Opposite its tilt motor, a webcam's head turns on this pivot, and the camera harness enters the head through it. Depths run from the ear's inner face toward the head; angles start at the rear and rise upward.

- Ear: a web from −2.9 to 0 with a Ø6.8 hole, and behind it a pocket of Ø20.2 that a cap closes at −5. The pivot goes in from there. From the hole to the rear, a channel for the harness is cut into the web, down to −1.4.
- It must shift up to 0.2 sideways until the bearing has lined it up, then be fixed by three 1.4 mm screws (heads Ø2.8 × 0.8) on a 7.5 radius at 60°, 180° and 300°.
- Bearing: 5 × 8 × 2.5, from 1.3 to 3.8, sliding on the pivot.
- Harness: Ø1.5, arriving from the rear; its plug is 2.8 wide end-on. A liner takes 0.25 of the bore.
- A Ø2 stop peg at 7.5 radius, 120°, is pressed in. It passes through a slot in the web, 2.4 long radially and 2.1 wide, whose sides back it.
- Load on the bearing: 24 N when a hand presses on the head, and 70 N when it turns the head against the stop peg with 0.5 N·m, at a lever of 7.2.
- 200,000 a year.

A bearing seat with a bore through it, 0.5 mm of wall and a wide flange: that is a turned part, in aluminium 6061-T6. The slot and the screw pockets are milled, and the holes drilled in a jig.

The journal is Ø4.99, so the bearing slides on it. The bore is 3.9 mm, or 3.65 mm with its liner, and passes the plug end-on. The Ø6.4 neck has 0.2 mm all round in the ear's hole. Across the peg's slot, which leaves the peg 0.05 mm, a shift of 0.2 mm also turns the pivot, and the hole at 300° moves by 0.2 + 0.15 = 0.35 mm. So the screw holes are Ø2.1, which allows the 1.4 mm screws just that; Ø2 would miss it by 0.05 mm. The heads have 0.4 mm all round in their pockets.

The flange, Ø19.4 × 1.8, lies in the pocket 0.3 mm below the cap. The screws' heads sink 0.8 mm into it and lie flush. A 3 mm slot runs from the bore to the flange's rear edge, so the harness turns into the bore without standing proud.

The slot opens the neck on one side. There 70 N × 5.5 mm over about 12 mm³ gives 32 MPa, which is little for this alloy. The peg's hole is 0.02 mm under size for a press fit.

CAD program (CadQuery, mm):

```python
"""Idle pivot. It goes in from outside the ear. The harness comes through a slot in its flange, and the bearing floats on its journal.

Z = 0 is the ear's inner face, and +Z points into the head; +Y is the rear, and -X is up."""

import math
import cadquery as cq


def around(radius, *angles):
    """Points on a circle, by their angle from the first axis."""
    return [(radius * math.cos(math.radians(a)), radius * math.sin(math.radians(a))) for a in angles]


JOURNAL_PLAY = 0.01
REAMED_UNDER = 0.02
IDLE_BEARING = (5, 8, 2.5)
IDLE_WEB = 2.9
EAR_PCD_R = 7.5
EAR_SCREWS = around(EAR_PCD_R, 60, 180, 300)
PEG_ANGLE, PEG_D = 120, 2
PEG = around(EAR_PCD_R, PEG_ANGLE)[0]
MOUNT_D = 19.4
PIVOT_L = 4.1
PIVOT_T = 1.8
PIVOT_NECK_D = 6.4
PIVOT_BORE = 3.9
PIVOT_SLOT_W = 3
PIVOT_SLOT_END = -1.2
PIVOT_HOLE_D, PIVOT_POCKET_W, PIVOT_POCKET_H = 2.1, 3.6, 0.8  # the holes allow for the pivot's turn about its peg as it shifts


def profile(*points):
    """Half a section (radius, height) for a revolve about Z."""
    return cq.Workplane("XZ").polyline(points).close()


def across(points):
    """Lays points (rearward, upward) into this frame's (x, y). Up is -X here, so they land upside down; the screws' pattern is the same either way."""
    return [(z, y) for y, z in points]


LEFT_PEG = (-PEG[1], PEG[0])

bore, neck, journal, back = PIVOT_BORE / 2, PIVOT_NECK_D / 2, (IDLE_BEARING[0] - JOURNAL_PLAY) / 2, -IDLE_WEB - PIVOT_T
pivot = profile((bore, back), (MOUNT_D / 2, back), (MOUNT_D / 2, -IDLE_WEB), (neck, -IDLE_WEB), (neck, 0), (neck - 0.4, 0.4), (journal, 0.4), (journal, PIVOT_L - 0.25),
                (journal - 0.25, PIVOT_L), (bore, PIVOT_L)).revolve(360, (0, 0, 0), (0, 1, 0))
pivot = pivot.cut(
    cq.Workplane("XY", origin=(0, 0, back))
    .rect(PIVOT_SLOT_W, MOUNT_D, centered=(True, False))
    .pushPoints(across(EAR_SCREWS)).circle(PIVOT_HOLE_D / 2)
    .pushPoints([LEFT_PEG]).circle((PEG_D - REAMED_UNDER) / 2)
    .extrude(PIVOT_SLOT_END - back)
)
# the screws' heads lie in pockets, flush with the flange
for x, y in across(EAR_SCREWS):
    pivot = pivot.cut(
        cq.Workplane("XY", origin=(0, 0, back))
        .center(2 * x, 2 * y)
        .slot2D(2 * EAR_PCD_R + PIVOT_POCKET_W, PIVOT_POCKET_W, math.degrees(math.atan2(y, x)))
        .extrude(PIVOT_POCKET_H)
    )

result = pivot
```
